- A side panel must come off a moving hood often, for service. This small piece gives one of its screws a thread.
- Datum: the screw's axis, where it meets the panel's inner face.
- Panel: 2 mm sheet with a 5.5 mm hole, held by an M5 screw 10 mm long.
- Hood skin: 2 mm sheet at right angles to the panel, its inner face 12 mm from the axis and its cut edge level with the panel's inner face.
- Load: the panel weighs 6 kg and is shaken at 1 g; six screws share it, so allow 20 N.
- 450 a year.

Twenty newtons is nothing for an M5 screw. The thread has to survive many removals, and the 2 mm skin would give it only two and a half turns, at the wrong angle.

So the tab is a 24 mm square of 6 mm S235, tapped right through: 7.5 turns at 0.8 mm pitch. The 10 mm screw passes the panel and the tab and shows 2 mm behind.

With the hole in the middle, each edge is 12 mm from the axis, exactly the distance to the skin. Any of the four edges can be the welded one, so the tab cannot be fitted the wrong way round. Its face sits level with the skin's cut edge, and the panel lies flat on both. It is laser-cut, drilled in a jig and powder coated with the hood.

CAD program (build123d, mm):

```python
"""Hood tab."""

from build123d import *

UP = (0, 0, 1)
RIGHT = (1, 0, 0)


def both(half, mid=0):
    return (mid - half, mid + half)


HOOD_TAB, HOOD_TAB_T = 24, 6


def aim(point, way=UP):
    return Plane(point, z_dir=way).location


def block(xs, ys, zs, mode=Mode.ADD):
    with Locations(tuple(sum(v) / 2 for v in (xs, ys, zs))):
        Box(*(abs(b - a) for a, b in (xs, ys, zs)), mode=mode)


def pegs(points, way, d, length, mode=Mode.ADD):
    with Locations(*[aim(p, way) for p in points]):
        Cylinder(d / 2, length, align=(Align.CENTER, Align.CENTER, Align.MIN), mode=mode)


def holes(points, face, d, depth):
    """Holes into a face that looks the given way."""
    pegs(points, -Vector(face), d, depth, Mode.SUBTRACT)


with BuildPart() as part:
    block((-HOOD_TAB_T, 0), both(HOOD_TAB / 2), both(HOOD_TAB / 2))
    holes([(0, 0, 0)], RIGHT, 5, HOOD_TAB_T)

result = part.part
```
